A welded carriage grips two opposed linear rails, one above and one below. If the distance between its seats is wrong by a few hundredths, the guide blocks bind or rattle. A packing piece under each lower block takes up the error.

1. The guide block's mounting face is 100 mm along the rail by 120 mm across, with four M12 threads at 80 mm along the rail by 100 mm across, centred.
2. The carriage's seat is flat for 124 mm along the rail; beyond that its floor curves up. Across the rail one side has a shoulder 6.5 mm high, which must still locate the block.
3. The gap to fill is 2.5 mm nominal, measured on each carriage at assembly.
4. The block's screws pass through. Loads reach 11 kN sideways and 6 kN vertically.
5. Oil mist; 60 pieces a year.

The thickness is the whole job, and it is known only when the carriage is there. The piece is therefore laser-cut as a blank with stock, and ground on both faces to the gap found, nominally 2.5 mm. C45 suits this: it holds on a magnetic chuck and does not creep under the screws as a plastic or laminated packing could.

In plan it is 104 mm along the rail by 120 mm across, so the block's whole face is supported. Even 11 kN over that area is under 1 MPa. It must not be longer than the flat 124 mm, or its ends would ride up the curved floor. Corners are rounded to 3 mm.

Four 13.5 mm holes at 80 × 100 mm clear the M12 screws, which also keep it in place. Of the 6.5 mm shoulder, 4 mm still stands above the shim to locate the block.

The part in CadQuery (millimetres):

```python
"""Block shim."""

import cadquery as cq

CLEARANCE = {3: 3.4, 4: 4.5, 5: 5.5, 6: 6.6, 8: 9, 10: 11, 12: 13.5, 16: 17.5, 20: 22, 24: 28}
BLOCK_W = 120
BLOCK_HOLES = (80, 100)
SHIM_T = 2.5

result = (
    cq.Workplane("XY")
    .box(BLOCK_HOLES[0] + 24, BLOCK_W, SHIM_T, centered=(True, True, False))
    .edges("|Z")
    .fillet(3)
    .faces(">Z")
    .workplane(origin=(0, 0, SHIM_T))
    .rarray(*BLOCK_HOLES, 2, 2)
    .hole(CLEARANCE[12])
)
```
